Between a drone's motor and its propeller goes a hub that holds the propeller's underside 19 mm above the motor's top. The motor has a flat top 29 mm across, a 6 mm shaft head standing 2.5 mm proud in the middle, and two M3 threads 12 mm apart, 4.8 mm deep. The propeller is 4.4 mm thick, with a 4.1 mm bore and 3.2 mm holes on an 18 mm circle. Its M3 screws reach 6.1 mm into the hub. Peak torque is 0.7 N m and thrust 26 N, at up to 4,800 rpm, so it must run true. We need 800 a year.

Running true matters more than strength here: 0.7 N m puts only about 58 N on each of the two motor screws. A turned 6061 part suits that, with the screw holes added on the mill.

A recess of 6 mm, 3.5 mm deep, centres the hub on the shaft's head without touching bottom. On top a 4 mm pilot, 4 mm high, centres the propeller. The foot is 30 mm wide and covers the motor's whole flat top; the waist narrows to 22.5 mm to save weight, and the head is 25 mm.

The motor screws are sunk in 6 mm counterbores that leave 5.5 mm under their heads, so short M3 x 10 screws do and the propeller lies flat above them. The propeller's two M3 threads, 7 mm deep, sit at right angles to them, 18 mm apart. All holes come in opposite pairs, which keeps the hub balanced.

CAD program (build123d, mm):

```python
"""Propeller hub. Spool between bell and propeller, centred on the shaft's head."""

import math
from build123d import *

M3_CLEAR = 3.4
SINK_D = 6.72
LEAD_IN = 0.3
M3_INSERT = (4.5, 6)
M6_INSERT = (9, 6)
PROP_CIRCLE = 18
PROP_PILOT = 4
BELL_PITCH = 12
SHAFT_HEAD = (6, 2.5)
HUB_H, HUB_FOOT, HUB_WAIST, HUB_HEAD, HUB_PILOT_H = 19, (30, 8.5), (22.5, 10, 11), (25, 14), 4
HUB_GRIP, HUB_COUNTERBORE, HUB_RECESS, HUB_THREAD = 5.5, 6, 3.5, 7
HIGH = (Align.CENTER, Align.CENTER, Align.MAX)
SIDES = (-1, 1)


def outline(corners):
    """A face through corners (x, y) or (x, y, radius)."""
    points, edges, ends = [Vector(c[0], c[1]) for c in corners], [], []
    for k, corner in enumerate(corners):
        p, radius = points[k], corner[2] if len(corner) > 2 else 0
        a, b = (points[k - 1] - p).normalized(), (points[(k + 1) % len(points)] - p).normalized()
        half = math.acos(a.dot(b)) / 2
        ends.append((p + a * (radius / math.tan(half)), p + b * (radius / math.tan(half))))
        if radius:
            edges.append(Edge.make_three_point_arc(ends[k][0], p + (a + b).normalized() * (radius / math.sin(half) - radius), ends[k][1]))
    edges += [Edge.make_line(ends[k - 1][1], ends[k][0]) for k in range(len(ends)) if (ends[k - 1][1] - ends[k][0]).length > 1e-6]
    face = Face(Wire.combine(edges)[0])
    return face if face.normal_at().Z > 0 else -face


def pairs(*spots):
    return [(side * s[0], *s[1:]) for s in spots for side in SIDES]


def turned(profile, mode=Mode.ADD):
    """Inside BuildPart: revolves corners (radius, z) about z."""
    revolve(Plane.XZ * outline(profile), Axis.Z, mode=mode)


def bore(plane, spots, d, depth, tip=False):
    """Inside BuildPart: holes that go down from a plane; tip leaves the drill's point."""
    with Locations(*[plane.location * Pos(*spot) for spot in spots]):
        Cylinder(d / 2, depth, align=HIGH, mode=Mode.SUBTRACT)
        if tip:
            with Locations((0, 0, -depth)):
                Cone(0, d / 2, 0.3 * d, align=HIGH, mode=Mode.SUBTRACT)


def tapped(plane, spots, d, depth):
    """Inside BuildPart: blind threads, with the tap drill's hole three pitches deeper."""
    pitch = PITCH[d]
    bore(plane, spots, d, depth)
    bore(plane, spots, d - pitch, depth + 3 * pitch, tip=True)


def sink(plane, spots, d=SINK_D):
    """Inside BuildPart: 90 degree countersinks."""
    with Locations(*[plane.location * Pos(*spot) for spot in spots]):
        Cone(0, d / 2, d / 2, align=HIGH, mode=Mode.SUBTRACT)


def top(z):
    return Plane.XY.offset(z)


def under(z):
    """Looks up at a face at z; x stays, y turns round."""
    return Plane((0, 0, z), (1, 0, 0), (0, 0, -1))


PITCH = {2: 0.4, 2.5: 0.45, 3: 0.5, 5: 0.8, 6: 1, M3_INSERT[0]: 0.5, M6_INSERT[0]: 1}
CENTRE = [(0, 0)]
HUB_PROFILE = [(HUB_FOOT[0] / 2, 0), (HUB_FOOT[0] / 2, HUB_FOOT[1]), (HUB_WAIST[0] / 2, HUB_WAIST[1]), (HUB_WAIST[0] / 2, HUB_WAIST[2]),
               (HUB_HEAD[0] / 2, HUB_HEAD[1]), (HUB_HEAD[0] / 2, HUB_H - 0.5), (HUB_HEAD[0] / 2 - 0.5, HUB_H), (PROP_PILOT / 2, HUB_H),
               (PROP_PILOT / 2, HUB_H + HUB_PILOT_H - 0.5), (PROP_PILOT / 2 - 0.5, HUB_H + HUB_PILOT_H)]
HUB_BOLTS, PROP_BOLTS = [(0, s * BELL_PITCH / 2) for s in SIDES], pairs((PROP_CIRCLE / 2, 0))

with BuildPart() as part:
    turned([(0, 0), *HUB_PROFILE, (0, HUB_H + HUB_PILOT_H)])
    bore(under(0), CENTRE, SHAFT_HEAD[0], HUB_RECESS)
    sink(under(0), CENTRE, SHAFT_HEAD[0] + 2 * LEAD_IN)
    bore(top(HUB_H), HUB_BOLTS, M3_CLEAR, HUB_H)
    bore(top(HUB_H), HUB_BOLTS, HUB_COUNTERBORE, HUB_H - HUB_GRIP)
    tapped(top(HUB_H), PROP_BOLTS, 3, HUB_THREAD)

result = part.part
```
